The collar closes a robot's shoulders round its turning neck and holds a camera. Heights are in mm above the shoulder axis.

- Below: the torso, a cylinder of radius 110 about that axis, which it must not touch. Round the neck the torso is open, 158 wide and from 70 in front of the axis to 75 behind it, and the collar may dip in there.
- It is screwed to a bearing housing whose top, 62 across, lies at 100.5, with four M3 threads on a 52 circle. A 40 mm shaft turns in the middle.
- A soft cuff, 125 across, turns with the neck from 104.5 upward. Inside its 2 mm rim it is hollow up to 108, which leaves room for screw heads.
- A 1.5 mm soft skin is bonded on top. Its outside is a cylinder of radius 111 about a crosswise line at 21. It has a 136 mm hole round the neck and a 10.4 mm hole for the camera.
- The face above is an egg 270 wide, 264 deep and 216 high, centred 27 above a tilt axis at 207. It turns 45° and nods 15° each way. Hard parts keep 12 mm from it, for fingers.
- The camera barrel is 9.9 across, at 91 in front.
- 500 a year.

Fingers decide the shape. A straight-sided cup round the neck would bring a hard rim close under the nodding face, so the dish opens outward at 50° from upright. That leaves about 14 mm at the closest point, and the soft skin covers the gap.

The dish floor is flat for about 120 mm and rests on the bearing housing, with four 3.4 mm screw holes and a 43 mm hole that clears the shaft by 1.5 mm.

I mould it in ABS. Formed sheet would thin toward the bottom of the dish, just where the screws hold. The wall is 2.5 mm, the sides have 3° of draft, and the corners inside are rounded 1.5 mm.

Outside it is about 227 × 165 mm at its foot, cut underneath to radius 111, so a 1 mm seam follows the torso. The top lies 1.5 mm low to take the skin flush. The camera looks through a 10 mm hole.

The part in FreeCAD (millimetres):

```python
"""Collar."""

import math
import FreeCAD as App
import Part
from FreeCAD import Vector


def circle_of(diameter, count=4, start=45):
    """Evenly spaced points on a pitch circle."""
    return [(diameter / 2 * cos(start + 360 * k / count), diameter / 2 * sin(start + 360 * k / count)) for k in range(count)]


def sin(degrees):
    return math.sin(math.radians(degrees))


def cos(degrees):
    return math.cos(math.radians(degrees))


def tan(degrees):
    return math.tan(math.radians(degrees))


CLEAR = {3: 3.4, 4: 4.5, 5: 5.5, 6: 6.6, 8: 9}  # clearance holes
MOULDED_WALL = 2.5
CORNER_R = 1.5  # inside the corner where two moulded walls meet
BARREL_R = 110
COLLAR_W, COLLAR_L, COLLAR_TOP, COLLAR_R, DISH_R, DISH_Z = 228, 166, 132, 111, 63, 103
SKIN_T = 1.5
DISH_FLARE = 50
COLLAR_SEAM, DISH_BLEND = 1, 4
CAMERA_D, CAMERA_Z = 10, 91
HOUSING_HOLES = circle_of(52)
HUB_D = 40


def drill(shape, points, diameter, low=-1, high=10):
    """Takes plain holes out of the shape."""
    return shape.cut([Part.makeCylinder(diameter / 2, high - low, Vector(x, y, low)) for x, y in points])


def rounded_rectangle(width, length, radius, z):
    """A wire with rounded corners, centred on the Z axis."""
    x, y = width / 2, length / 2
    a, b = x - radius, y - radius
    up = Vector(0, 0, 1)
    return Part.Wire([
        Part.makeLine(Vector(-a, -y, z), Vector(a, -y, z)),
        Part.makeCircle(radius, Vector(a, -b, z), up, 270, 360),
        Part.makeLine(Vector(x, -b, z), Vector(x, b, z)),
        Part.makeCircle(radius, Vector(a, b, z), up, 0, 90),
        Part.makeLine(Vector(a, y, z), Vector(-a, y, z)),
        Part.makeCircle(radius, Vector(-a, b, z), up, 90, 180),
        Part.makeLine(Vector(-x, b, z), Vector(-x, -b, z)),
        Part.makeCircle(radius, Vector(-a, -b, z), up, 180, 270),
    ])


def collar_top(depth=0):
    """All that lies so far under the collar's curved top."""
    # drawn towards -X, which keeps the cylinder's seam at the bottom
    return Part.makeCylinder(COLLAR_R - depth, 2 * COLLAR_W, Vector(COLLAR_W, 0, COLLAR_TOP - COLLAR_R), Vector(-1, 0, 0))


def collar_body(wall=0):
    """The collar with its skin, before the barrel and the dish are taken out of it; origin on the shoulder axis."""
    width, length, radius = COLLAR_W - 2 * wall, COLLAR_L - 2 * wall, 11 - wall
    height = 80
    inset = height * tan(3)
    saddle = Part.makeLoft([
        rounded_rectangle(width, length, radius, 60 - wall),
        rounded_rectangle(width - 2 * inset, length - 2 * inset, radius - inset, 60 - wall + height),
    ], True, True)
    saddle = saddle.common(collar_top(wall and wall + SKIN_T))
    top = max(saddle.Faces, key=lambda f: f.CenterOfMass.z)
    return saddle.makeFillet(5 - wall, top.Edges)


def dish(wall=0):
    """The hollow in the collar in which the neck stands."""
    radius = DISH_R + wall * (1 - sin(DISH_FLARE)) / cos(DISH_FLARE)
    cup = Part.makeCone(radius, radius + 45 * tan(DISH_FLARE), 45, Vector(0, 0, DISH_Z - wall))
    bottom = min(cup.Faces, key=lambda f: f.CenterOfMass.z)
    return cup.makeFillet(6 + wall, bottom.Edges)


def dish_rim(shape, depth):
    """The edges round the dish that lie so far under the collar's curved top."""
    def on_rim(v):
        under = COLLAR_R - math.hypot(v.Y, v.Z - (COLLAR_TOP - COLLAR_R))
        return abs(under - depth) < 0.01 and math.hypot(v.X, v.Y) < 100

    return [e for e in shape.Edges if e.Vertexes and all(on_rim(v) for v in e.Vertexes)]


def barrel(seam=COLLAR_SEAM):
    """The torso's barrel and the seam above it, in the collar's coordinates."""
    return Part.makeCylinder(BARREL_R + seam, 400, Vector(200, 0, 0), Vector(-1, 0, 0))


def collar_moulding():
    collar = collar_body().common(collar_top(SKIN_T))
    collar = collar.cut(collar_body(MOULDED_WALL)).cut(barrel())
    collar = collar.fuse(dish(MOULDED_WALL).common(collar_body(MOULDED_WALL / 2))).removeSplitter()
    collar = collar.makeFillet(CORNER_R, dish_rim(collar, MOULDED_WALL + SKIN_T))
    collar = collar.cut(dish())
    collar = collar.makeFillet(DISH_BLEND, dish_rim(collar, SKIN_T))
    collar = drill(collar, [(0, 0)], HUB_D + 3, DISH_Z - 5, DISH_Z + 1)
    return drill(collar, HOUSING_HOLES, CLEAR[3], DISH_Z - 5, DISH_Z + 1)


def camera_hole(grow=0):
    return Part.makeCylinder(CAMERA_D / 2 + grow, 10, Vector(0, -(COLLAR_L / 2 - 9), CAMERA_Z), Vector(0, -1, 0))


def make_collar():
    return collar_moulding().cut(camera_hole())


result = make_collar()
Part.show(result)
```
